A model bird folds 90 degrees backward into its box and also turns on its post, and this block carries both motions. Heights and depths count from the fold axis. Two 0.76 mm pivots enter along it from the sides, with their shoulders 6.7 mm apart. The upright post has a 1.46 mm journal, from 1.7 mm below the axis up to a 2.4 mm shoulder 1.95 above. On it, level with the axis, sits a pinion 1.3 mm high and 3.7 across, driven by a 1.5 mm round rack that slides sideways 2.07 mm behind. The folding lever works on a 0.8 mm pin at the right, 1.6 mm behind and 1.6 below. A plate lies 3.2 mm below the axis and a deck 2.4 above. A slot in the plate, 1.8 to 3.4 mm left of the post's middle and 0.3 to 1.9 in front of the axis, holds a soldered tenon that ends 0.05 mm below the surface. A guest may push the bird's head forward with 1 N, 16 mm up, which the lever must not feel. 20 a year.

Four bores in two directions must stay true to one another in a block under 7 mm wide, so I mill it from solid brass and ream the bores in a jig.

It is 6.6 mm wide, which leaves 0.05 mm at each pivot shoulder. A gap 1.4 mm high takes the pinion, with a bearing for the post above and below it. Behind the pinion the middle is cut away, so the rack runs only in the two side cheeks, each 1.2 mm thick. The right cheek also holds the lever's pin, with 0.47 mm of metal between its hole and the rack's.

The outline is set by the fold. The back reaches 3.17 mm from the axis, because it swings down toward the plate; the front stays within 2.25 mm, because it swings up under the deck.

At the front, two toes reach down to the plate. The left one stands on it only with its front 0.37 mm, as the rest lies over the slot. A 1 N push gives 16 N mm, or about 8 N on the toes. Shared equally, that is 4 MPa under the right toe and 9 MPa under the left, which brass bears easily, and the lever's pin stays out of it.

The part in CadQuery (millimetres):

```python
"""Carriage."""

import math
import cadquery as cq

SHAKE = 0.05  # end play
SEAM = 0.05  # room for solder round the lever's pin, and the rack's play in its bore
PLATE_T = 0.8
UNDER_Z = 13
OVER_Z = UNDER_Z + PLATE_T
PIVOT_D = 0.8
DOWEL_D = 0.8
MODULE = 0.3
SHIFT = 0.4
FOLD_Z = 17
POST_D = 2.4
POST_JOURNAL = 1.5
CARRIAGE_HALF, CARRIAGE_R, CARRIAGE_TOP, CARRIAGE_UNDER, CHEEK_IN, CARRIAGE_BACK = 3.3, 2.25, 1.9, 1.7, 2.1, 1.35
TOE_W = 0.9  # upright, two toes stand on the plate and take a push on the bird's head; the folding lever is set so that they land first
PINION_LEAVES, PINION_H = 10, 1.3
RACK_D = 1.5
LIFT_THROW = 1.6


def polar(centre, radius, angle):
    return centre[0] + radius * math.cos(math.radians(angle)), centre[1] + radius * math.sin(math.radians(angle))


def bearing(a, b):
    return math.degrees(math.atan2(b[1] - a[1], b[0] - a[0]))


PINION_R = MODULE * PINION_LEAVES / 2
RACK_Y = PINION_R + (SHIFT - 1) * MODULE + RACK_D / 2


def arm(sketch, *discs):
    """Add an outline of discs (x, y, radius), each joined to the next by their tangents."""
    for x, y, radius in discs:
        sketch = sketch.push([(x, y)]).circle(radius).reset()
    for a, b in zip(discs, discs[1:]):
        aim, spread = bearing(a, b), math.degrees(math.acos((a[2] - b[2]) / math.dist(a[:2], b[:2])))
        start = polar(a, a[2], aim - spread)
        sketch = sketch.polygon([start, polar(b, b[2], aim - spread), polar(b, b[2], aim + spread), polar(a, a[2], aim + spread), start])
    return sketch


def window(y0, z0, y1, z1):
    """A block between the cheeks."""
    return cq.Workplane("XY").box(2 * CHEEK_IN, y1 - y0, z1 - z0).translate((0, (y0 + y1) / 2, (z0 + z1) / 2))


def carriage_section():
    section = (
        cq.Sketch()
        .circle(CARRIAGE_R)
        .push([(0, (CARRIAGE_TOP - CARRIAGE_UNDER) / 2)])
        .rect(2 * CARRIAGE_R, CARRIAGE_TOP + CARRIAGE_UNDER, mode="i")
        .reset()
    )
    section = arm(section, (1, 0, 1.6), (RACK_Y - 0.05, 0, 1.15), (LIFT_THROW, -LIFT_THROW, 0.8), (0.5, -0.7, 1))
    toe = [(0, 0), (-CARRIAGE_R, 0), (-CARRIAGE_R, OVER_Z - FOLD_Z), (TOE_W - CARRIAGE_R, OVER_Z - FOLD_Z), (0, -1), (0, 0)]
    return section.polygon(toe).clean()


side = cq.Workplane("YZ", origin=(-CARRIAGE_HALF, 0, 0))

holes = (
    side.circle(PIVOT_D / 2)
    .moveTo(RACK_Y, 0)
    .circle((RACK_D + SEAM) / 2)
    .moveTo(LIFT_THROW, -LIFT_THROW)
    .circle((DOWEL_D + SEAM) / 2)
    .extrude(2 * CARRIAGE_HALF)
)

block = (
    cq.Workplane("YZ", origin=(-CARRIAGE_HALF, 0, 0))
    .placeSketch(carriage_section())
    .extrude(2 * CARRIAGE_HALF)
    .cut(window(-POST_D, -PINION_H / 2 - SHAKE, 2 * POST_D, PINION_H / 2 + SHAKE))
    .cut(window(CARRIAGE_BACK, -POST_D - 1, 2 * POST_D, POST_D))
    .cut(window(-POST_D, -POST_D - 1, POST_D, -CARRIAGE_UNDER))
    .cut(holes)
    .cut(cq.Workplane("XY").cylinder(2 * POST_D, POST_JOURNAL / 2))
)

result = block
```
